This is the visible end of a prosthetic index or ring finger, from the mid joint to the tip. Datum: the joint's axis, z toward the tip, y toward the back of the hand.

It is bonded on a steel root, 7.2 mm wide up to z = 4.4, from where its top falls on the palm side, from y = 0.6 on, to z = 3.6 at y = -2.6, with a tang 6 mm wide from y = 0.6 to 4.6 that ends at z = 15. Two ears of the next segment, of 4 mm radius round the axis, stand on both sides of the root and turn by 90 degrees against it.

A rubber pad, 18.6 mm long and 8.8 mm wide, is bonded in the palm side. Its back lies on the line from (y, z) = (-6.0, 43.5) to (-2.5, 25.2) and is 1.2 mm smaller all round; from there the pad widens evenly to its full size over 2.3 mm.

The tip must end 44.5 mm from the axis and curve toward the palm like a relaxed finger. The pad takes 20 N. Light weight counts. 400 a year; no money for moulds.

A curved, hollow shape with an undercut pocket, 400 times a year and without a mould, points to printing in nylon powder. PA12 is light and takes paint.

The outside tapers from about 12 mm to 10 mm in width and leans toward the palm. A cavity with 1.5 mm walls saves weight. It opens into the tang's pocket, so loose powder comes out there and the tang then closes it. Where the cavity starts, 20 N on the pad bend the shell with 20 × 19 = 380 N mm, or about 3 MPa.

The pocket leaves 0.25 mm round the tang for adhesive and for the print's tolerance. Its mouth is bevelled on the palm side. At the root a lip reaches down between the ears and covers the steel, while the sides are cut away for the ears to turn.

The pad's recess narrows toward its floor. That backs the rim with a wedge of nylon, where a straight wall would leave a thin fin.

The model, in CadQuery:

```python
"""Outer segment."""

import math
import cadquery as cq

SIDES = (1, -1)
LOOSE = 0.25  # beside a cast or printed face
ROOT_HALF = 3.6
ROOT_TOP = 4.4
ROOT_BROW = (-2.6, 3.6)  # the outer segment's lip comes down to here, between the ears
TANG = (3, 0.6, 4.6, 15)  # half width, front, back, top
TIP_SHAPE = ((0, 6.4, -2.6, 10.2), (0.2, 6, -3.2, 8.6), (0.42, 5.6, -4.6, 6.4), (0.68, 5.5, -7.4, 3), (0.88, 5.2, -9.2, -0.4))  # share of the length, half width, front, back
TIP_PAD_L = {48.5: 20.2, 44.5: 18.6, 37.5: 15.2}
TIP_PAD_HALF, TIP_PAD_LEAN = 4.4, 11
TIP_PAD = ((0, 1), (0.6, 0.93), (0.95, 0.65), (1, 0.3), (0.68, 0.07), (0, 0))  # half of its outline, in shares of its half width and length
TIP_PAD_BEVEL, TIP_PAD_BEVEL_H = 1.2, 2.3
TIP_WALL = 1.5


def block(x0, x1, y0, y1, z0, z1, plane="XY"):
    return cq.Workplane(plane).pushPoints([(x0, y0, z0)]).box(x1 - x0, y1 - y0, z1 - z0, centered=False)


def even(rows, count):
    """Rows at even steps, on curves that pass through the given ones and never overshoot them."""
    steps = [math.hypot(b[0] - a[0], max(abs(v - u) for u, v in zip(a[1:4], b[1:4]))) for a, b in zip(rows, rows[1:])]
    rates = [[(v - u) / h for u, v in zip(a, b)] for a, b, h in zip(rows, rows[1:], steps)]
    slopes = [rates[0], *([2 * p * q / (p + q) if p * q > 0 else 0 for p, q in zip(a, b)] for a, b in zip(rates, rates[1:])), rates[-1]]
    out = []
    for i in range(count):
        s, k = i * sum(steps) / (count - 1), 0
        while k < len(steps) - 1 and s > steps[k]:
            s, k = s - steps[k], k + 1
        t, h = s / steps[k], steps[k]
        out.append(tuple((1 + 2 * t) * (1 - t) ** 2 * a + t * (1 - t) ** 2 * h * p + t * t * (3 - 2 * t) * b + t * t * (t - 1) * h * q for a, b, p, q in zip(rows[k], rows[k + 1], slopes[k], slopes[k + 1])))
    return out


def section(row, around):
    """Points at even steps round a row's outline, from the middle of its +y side."""
    z, half, y0, y1, front, back = row
    mid, deep = (y0 + y1) / 2, (y1 - y0) / 2
    fine = []
    for k in range(241):
        u, v = -math.sin(k * math.pi / 120), math.cos(k * math.pi / 120)
        n = back if v > 0 else front
        r = (abs(u) ** n + abs(v) ** n) ** (-1 / n)
        fine.append((r * half * u, mid + r * deep * v))
    run = [0]
    for a, b in zip(fine, fine[1:]):
        run.append(run[-1] + math.dist(a, b))
    points = []
    for k in range(around):
        s = run[-1] * k / around
        i = max(j for j, reached in enumerate(run) if reached <= s)
        t = (s - run[i]) / (run[i + 1] - run[i])
        points.append(cq.Vector(*(a + (b - a) * t for a, b in zip(fine[i], fine[i + 1])), z))
    return points


def skin(rows, wall, count, around):
    """The smooth solid through the rows, a wall's thickness further in."""
    grid, wires, step = [section(row, around) for row in even(rows, count)], [], around // 4
    grid[1:-1] = [[(a + b * 4 + c) * (1 / 6) for a, b, c in zip(*rings)] for rings in zip(grid, grid[1:], grid[2:])]
    for i, ring in enumerate(grid):
        below, above = grid[max(i - 1, 0)], grid[min(i + 1, count - 1)]
        normals = [(ring[(k + 1) % around] - ring[k - 1]).cross(above[k] - below[k]).normalized() for k in range(around)]
        lift = -wall * sum(n.z for n in normals) / around
        points = 2 * [p + cq.Vector(0, 0, lift) - cq.Vector(n.x, n.y, 0) * ((wall + lift * n.z) / (1 - n.z ** 2)) for p, n in zip(ring, normals)]

        def way(k):
            return ((points[k + 1] - points[k - 1]) * 8 - points[k + 2] + points[k - 2]) * (1 / 12)

        wires.append(cq.Wire.assembleEdges([
            cq.Edge.makeSpline(points[k:k + step + 1], tangents=[way(k), way(k + step)], parameters=list(range(step + 1)), scale=False)
            for k in range(step // 2, around, step)
        ]))
    return cq.Workplane(obj=cq.Solid.makeLoft(wires))


def tip_rows(length):
    """A shorter fingertip curls less far toward the palm."""
    lag = 7 * (1 - length / max(TIP_PAD_L))
    return [(share * length, half, front + lag * share ** 2, back + lag * share ** 2, 2.7, 2.4) for share, half, front, back in TIP_SHAPE]


def tip_skin(length):
    rows = tip_rows(length)
    z, half, front, back = rows[-1][:4]
    for f in (0.85, 0.55, 0.16):
        rise = (length - z) * math.sqrt(1 - f * f)
        y, deep = (front + back) / 2 - 0.25 * rise, f * (back - front) / 2
        rows.append((z + rise, half * f ** 0.85, y - deep, y + deep, 2 + 0.7 * f, 2 + 0.4 * f))
    return skin(rows, 0, 34, 16)


def tip_pad_floor(length):
    """The plane that a fingertip's pad is bonded on, from the pad's upper end; its z looks out of the finger."""
    lean = math.radians(TIP_PAD_LEAN)
    return cq.Plane(
        origin=(0, -6.6 + 7 * (1 - length / max(TIP_PAD_L)), length - 1),
        xDir=(1, 0, 0),
        normal=(0, -math.cos(lean), -math.sin(lean)),
    )


def tip_pad_room(length):
    wires = []
    for height, inset in ((0, TIP_PAD_BEVEL), (TIP_PAD_BEVEL_H, 0), (8, 0)):
        long, half = TIP_PAD_L[length] - 2 * inset, TIP_PAD_HALF - inset
        side = [(u * half, -inset - v * long) for u, v in TIP_PAD]
        points = side + [(-u, v) for u, v in side[-2:0:-1]]
        wires.append(cq.Workplane(tip_pad_floor(length)).workplane(offset=height).spline(points, periodic=True, makeWire=True).val())
    return cq.Workplane(obj=cq.Solid.makeLoft(wires, True))


def make_outer_segment(length):
    half, front, back, top = TANG
    hollow = (
        skin(tip_rows(length), TIP_WALL, 10, 16)
        .intersect(block(-9, 9, -12, 12, top, 0.8 * length))
        .cut(block(-9, 9, -length, 0, -TIP_WALL, 9, tip_pad_floor(length)))
    )
    segment = tip_skin(length).cut(hollow)
    root = (
        cq.Workplane("YZ", origin=(-9, 0, 0))
        .moveTo(-8, -1)
        .lineTo(-8, ROOT_BROW[1])
        .lineTo(*ROOT_BROW)
        .lineTo(front, ROOT_TOP)
        .lineTo(4.7 - 2.9, ROOT_TOP)
        .tangentArcPoint((4.7, ROOT_TOP - 2.9), relative=False)
        .lineTo(4.7, 1.4)
        .lineTo(14, 1.4)
        .lineTo(14, -1)
        .close()
        .extrude(18)
    )
    segment = segment.cut(root)
    for s in SIDES:
        ear = (
            cq.Workplane("XZ", origin=(0, -8, 0))
            .polyline([(s * (ROOT_HALF - 1), ROOT_TOP - 1.2), (s * ROOT_HALF, ROOT_TOP), (s * 9, ROOT_TOP), (s * 9, ROOT_TOP - 1.2)])
            .close()
            .extrude(-(front + 8))
        )
        segment = segment.cut(ear)
    lead_in = (
        cq.Workplane("YZ", origin=(-half - LOOSE, 0, 0))
        .polyline([(front - 1.6, ROOT_TOP - 0.5), (front, ROOT_TOP + 1.1), (front, ROOT_TOP - 0.5)])
        .close()
        .extrude(2 * (half + LOOSE))
    )
    return (
        segment
        .cut(block(-ROOT_HALF - LOOSE, ROOT_HALF + LOOSE, front, back + 0.6, 0, ROOT_TOP))
        .cut(block(-half - LOOSE, half + LOOSE, front - LOOSE, back + LOOSE, 0, top + 0.5))
        .cut(lead_in)
        .cut(tip_pad_room(length))
    )


_, medium, _ = TIP_PAD_L

result = make_outer_segment(medium)
```
